A rotor in each pole of a 690 V switch swings copper blades 45°, next to arcs; we need the half that also drives the next pole. Datum: its axis and the face where the halves join. The other half has a central tongue 13.8 x 2.3 mm, 3.5 high. Two blades lie 1.64 to 3.16 mm up and must rock: 7 mm radial arms at 45° to the tongue, joined by webs 3 to 11 mm from the axis. A spring on each web, 10 mm wide, reaches 3.6 up, 13.5 out. Fixed contacts start at radius 18.5. The housing's 19.7 mm bore runs from 6.1 to 12.5 up. At 12.6 up the next rotor's socket begins, 6.5 deep: eight grooves 3.25 wide, two opposite ones 4.65, between diameters 14.25 and 19.45; the wide pair lies 67.5° anticlockwise from the tongue, seen from that rotor. Worst torque 4.5 N m; 60,000 a year.

The half holds live blades beside arcs and passes torque, so it must insulate, resist flame and be stiff: injection-moulded PA6-GF30 V0, parted at the joint face and welded there to its partner. A 14 x 2.4 mm groove takes the partner's tongue, so the weld does not carry the torque alone.

The 32 mm drum clears the fixed contacts by 2.5 mm. Its blade slots have 0.25 mm of play at the mouth, so that the blades can rock. They run out through the rim, where the mould's halves shut against each other, so their walls lean 3°. Deeper pockets clear the springs.

The 19.5 mm journal turns with about 0.3 mm of play. Beyond it stand eight teeth, 5.8 mm long and 3 mm wide, two of them 4.4 mm as keys. At 4.5 N m each carries 4,500 / 8.3 / 8 = 68 N, or about 5 MPa on its flank. An 11.6 mm bore keeps the hub from being a thick lump.

CAD program (OpenSCAD, mm):

```openscad
// Rotor plug.

$fn = 96;
eps = 0.01;

PITCH = 25;
DRAFT = 0.6;
SHUT_OFF = 3;
SWING = 45;
RING_D = 26;
SPLINE_D = 19.5;
SPLINE_ROOT = 14;
SPLINE_L = 5.8;
KEY_W = 4.4;
TOOTH_W = 3;
CONTACT_R = 22.5;
STRIP_T = 2.28;
BLADE_W = 7;
BLADE_T = 1.52;
BLADE_Y = [3, 11];
BEAD_H = 0.5;
CLIP_T = 0.46;
CLIP_R = 2;
DRUM_R = 16;
DRUM_T = 5.9;
BLADE_Z = STRIP_T / 2 + BEAD_H + BLADE_T;  // top of a blade that rides on the fixed contacts; off them it sinks 0.3 toward the joint face

module rect(x0, x1, y0, y1) {
    translate([x0, y0]) square([x1 - x0, y1 - y0]);
}

// A whole outline from the corners of its right half.
function mirrored(corners) = concat(
    corners,
    [for (i = [len(corners) - 1 : -1 : 0]) [-corners[i][0], corners[i][1]]]
);

// A corner at r along the ray at this angle, offset to its left.
function radial(angle, r, offset) = [
    r * cos(angle) - offset * sin(angle),
    r * sin(angle) + offset * cos(angle)
];

// Rounds the outer corners of an outline.
module rounded(r) {
    offset(r = r) offset(delta = -r) children();
}

// A pad or pocket of convex outline from z0 that narrows toward z1 by its draft.
module pad(z0, z1, taper = DRAFT) {
    hull() {
        translate([0, 0, z0])
            linear_extrude(eps) children();
        translate([0, 0, z1 - eps])
            linear_extrude(eps)
                offset(delta = -(z1 - z0) * tan(taper)) children();
    }
}

// A round pad or pocket.
module post(d, z0, z1, taper = DRAFT) {
    h = abs(z1 - z0);
    end_d = d - 2 * h * tan(taper);
    translate([0, 0, min(z0, z1)])
        cylinder(h = h, d1 = z1 > z0 ? d : end_d, d2 = z1 > z0 ? end_d : d);
}

// The coupling between modules: eight teeth, two of them wider as keys.
module spline(z0, z1, turn = 0) {
    intersection() {
        post(SPLINE_D - 0.3, z0, z1);
        union() {
            post(SPLINE_ROOT, z0 - eps, z1 + eps);
            for (k = [0 : 3])
                rotate(turn + 45 * k)
                    pad(z0 - eps, z1 + eps)
                        square([k == 0 ? KEY_W : TOOTH_W, RING_D], center = true);
        }
    }
}

// A pocket for a blade with its two arms at 45 degrees.
module blade_slot(play = 0.25, reach = CONTACT_R) {
    w = BLADE_W / 2 + play;
    low = BLADE_Y[0] - play;
    high = BLADE_Y[1] + play;
    top = BLADE_Z + 0.15;
    inner = high - w * sqrt(2);

    difference() {
        pad(-eps, top, SHUT_OFF)
            rounded(2)
                polygon(mirrored([
                    [low + w * sqrt(2), low],
                    radial(45, reach + w, -w),
                    radial(45, reach + w, w)
                ]));
        // the drum left standing between the arms
        pad(-2 * eps, top + eps, -SHUT_OFF)
            rounded(2)
                polygon(mirrored([
                    [inner, high],
                    [inner + reach, high + reach]
                ]));
    }
}

// Half of the drum in which two blade pairs float.
module rotor_drum() {
    difference() {
        post(2 * DRUM_R, 0, DRUM_T);
        for (a = [0, 180])
            rotate(a) {
                blade_slot();
                pad(-eps, BLADE_Z + CLIP_T + 0.3)
                    rect(-5.2, 5.2, BLADE_Y[0] + 0.5, BLADE_Y[1] + CLIP_R + CLIP_T + 0.15);
                pad(-eps, 3.9)
                    polygon([[8.5, -1.2], [13.7, -5], [13.7, 5], [8.5, 1.2]]);
            }
    }
}

difference() {
    union() {
        rotor_drum();
        post(SPLINE_D, DRUM_T - eps, PITCH / 2);
        spline(PITCH / 2 - eps, PITCH / 2 + SPLINE_L, -SWING / 2);
    }
    post(11.6, PITCH / 2 + SPLINE_L + eps, DRUM_T);
    pad(-eps, 3.9) rect(-7, 7, -1.2, 1.2);
}
```
